On each front fender a grid of wires keeps vine shoots off the lamps. It still needs a frame on its front that ties the bars together around the lenses without shading them.

Datum is the head lamp's centre, seen from the front; outward means away from the tractor. The head lamp's lens is 116 across. The indicator's lens, 47 across, sits 93 outward and 45 up.

Six horizontal bars of 5 mm wire cross in front, at heights −46, −24, −2, 20, 42 and 64, their fronts in one plane. They are straight from 37 inward to 84 outward on the lowest bar, and to 120 on the highest; beyond that they bend back.

A left and a right one per tractor, so 300 a year. Rain, spray, knocks from branches.

I bend it from the same 5 mm mild steel wire as the bars, so both melt alike at the welds, and zinc it only once it is welded on: a coat already there would burn off at the welds and give harmful fumes. It is flat, so the same piece turned over fits the other fender.

One loop goes round both lenses. Around the head lamp it has three corners of 60 mm radius. From there two straights run together to a 32 mm bend about the indicator. The wire stays about 5 mm or more from either lens in the front view, so it takes no light that goes straight ahead. Light that leaves at a slant does meet the wire, which shades a thin strip of it.

It crosses the straight part of five bars, once each, and is welded there: on the lower four at its sloping side, on the highest near the inward end. Their other crossings lie over the bends and don't touch. So some 240 mm of wire round the head lamp's inward and lower side, and some 210 mm round the indicator and along the top, are held only at their ends, and a branch that hooks either can bend it forward. On the bar at 42 it passes over the bends at both ends and doesn't touch, so as drawn the frame doesn't tie that bar.

Both want four more welds. Three go at both ends of the bar at 42 and at the outward end of the highest, where the gap is under 1 mm and the weld fills it. The fourth goes at the lowest bar's inward bend, where the gap is some 4 mm: a 15 mm piece of the same wire, laid along the back of the loop, fills it and is welded to both. The longest free stretch is then some 160 mm, along the top, and nearly straight.

The ends meet on the sloping side between the two lamps, 20 mm short of the 32 mm bend, with a gap of under 1 mm. There the wire is straight, so the bender can start and finish on it.

The part in CadQuery (millimetres):

```python
"""Guard rim. The loop round lamp and indicator, in front of the bars; GUARD_LOOP is the larger one behind, which carries the bars' ends.

Drawn for the left fender, seen from the front: x runs outward from the tractor's middle line, y up from the ground.
The head lamp's centre, the brief's datum, is at (414, 968).
"""

import math
import cadquery as cq

GUARD_RIM = [(348, 900, 60), (443, 900, 60), (592, 1058, 32), (348, 1030, 60)]  # corners and their radii
WIRE_D = 5


def bent_path(path, radii):
    """A line along corner points, with a radius at each bend."""
    points = [cq.Vector(*p) for p in path]
    line = cq.Workplane("XY").moveTo(points[0].x, points[0].y)
    for a, b, c, r in zip(points, points[1:], points[2:], radii):
        u, v = (a - b).normalized(), (c - b).normalized()
        half = u.getAngle(v) / 2
        back = r / math.tan(half)
        start, end = b + u * back, b + v * back
        middle = b + (u + v).normalized() * (r / math.sin(half) - r)
        line = line.lineTo(start.x, start.y).threePointArc((middle.x, middle.y), (end.x, end.y))
    return line.lineTo(points[-1].x, points[-1].y).wire()


def bent(path, radii, d):
    """Round wire."""
    along = cq.Vector(*path[1]) - cq.Vector(*path[0])
    plane = cq.Plane(origin=path[0], xDir=(0, 0, 1), normal=along)
    return cq.Workplane(plane).circle(d / 2).sweep(bent_path(path, radii))


def guard_path(corners):
    """A loop's corners, from the middle of its second side round to the same place."""
    (x0, z0), (x1, z1) = corners[1:3]
    seam = lambda f: (x0 + (x1 - x0) * f, z0 + (z1 - z0) * f, 0)
    return [seam(0.502), *[(x, z, 0) for x, z in corners[2:] + corners[:2]], seam(0.498)]


def guard_rim_path():
    return guard_path([c[:2] for c in GUARD_RIM]), [c[2] for c in GUARD_RIM[2:] + GUARD_RIM[:2]]


result = bent(*guard_rim_path(), WIRE_D)
```
